- Eight of these hold the two die-cast end caps on the aluminium barrel of a pneumatic cylinder: 40,000 a year.
- Datum: the joint between cap and barrel.
- Outward, the cap has a 6.6 mm clearance hole and a flat seat 22.5 mm from the joint. The seat lies in a recess 12 mm across at its floor. The cap's end face is 31 mm from the joint, and nothing may stand proud of it.
- Inward, the barrel has an M6 thread 21 mm deep, in a channel that is open along one side.
- Air at 8 bar loads the worst screw with 300 N; cushioning peaks bring up to 500 N, thousands of times a day.
- Indoor air, -10 to 60 °C. Fitted by hand from the end.

The load is small: 500 N on M6's 20 mm² is 25 MPa. What matters is that the joint stays clamped through every cushioning peak. Tightened to 6 N m, the screw pulls about 6/(0.2 × 0.006) = 5,000 N, ten times the peak.

The shank is 40 mm long: 22.5 mm in the cap and 17.5 mm in the barrel. That is almost three diameters of thread, which suits soft aluminium in an open channel, and 3.5 mm of thread stays free below the tip.

The head is 10 mm across, so it bears on 44 mm² round the clearance hole and has 1 mm of air to the recess. It is 8.5 mm high and ends flush with the cap's face. A 5 mm hexagon socket, 4.5 mm deep, takes a key from the end.

At 40,000 a year the screw is cold-headed from boron steel wire, thread-rolled, tempered to class 8.8 and zinc-plated.

The part in FreeCAD (millimetres):

```python
"""Flange screw. z = 0 is the head's underside, on the cap's seat 22.5 mm outward from the joint; the shank runs toward -z, into the barrel."""

import math

import FreeCAD as App
import Part
from FreeCAD import Vector

SCREW_D = 6
HEAD_D, HEAD_H, HEAD_SOCKET, HEAD_SOCKET_DEPTH, SCREW_L = 10, 8.5, 5, 4.5, 40

r, head = SCREW_D / 2, HEAD_D / 2
points = [(0, -SCREW_L), (r - 0.6, -SCREW_L), (r, -SCREW_L + 0.6), (r, -0.2), (r + 0.2, 0), (head, 0), (head, HEAD_H - 0.5), (head - 0.5, HEAD_H), (0, HEAD_H)]
profile = Part.Face(Part.makePolygon([Vector(x, 0, z) for x, z in points + points[:1]]))
screw = profile.revolve(Vector(0, 0, 0), Vector(0, 0, 1), 360)

corner_r = HEAD_SOCKET / 2 / math.cos(math.radians(30))
corners = [Vector(corner_r * math.cos(math.radians(a)), corner_r * math.sin(math.radians(a)), HEAD_H) for a in range(0, 360, 60)]
socket = Part.Face(Part.makePolygon(corners + corners[:1])).extrude(Vector(0, 0, -HEAD_SOCKET_DEPTH))

result = screw.cut(socket)
Part.show(result)
```
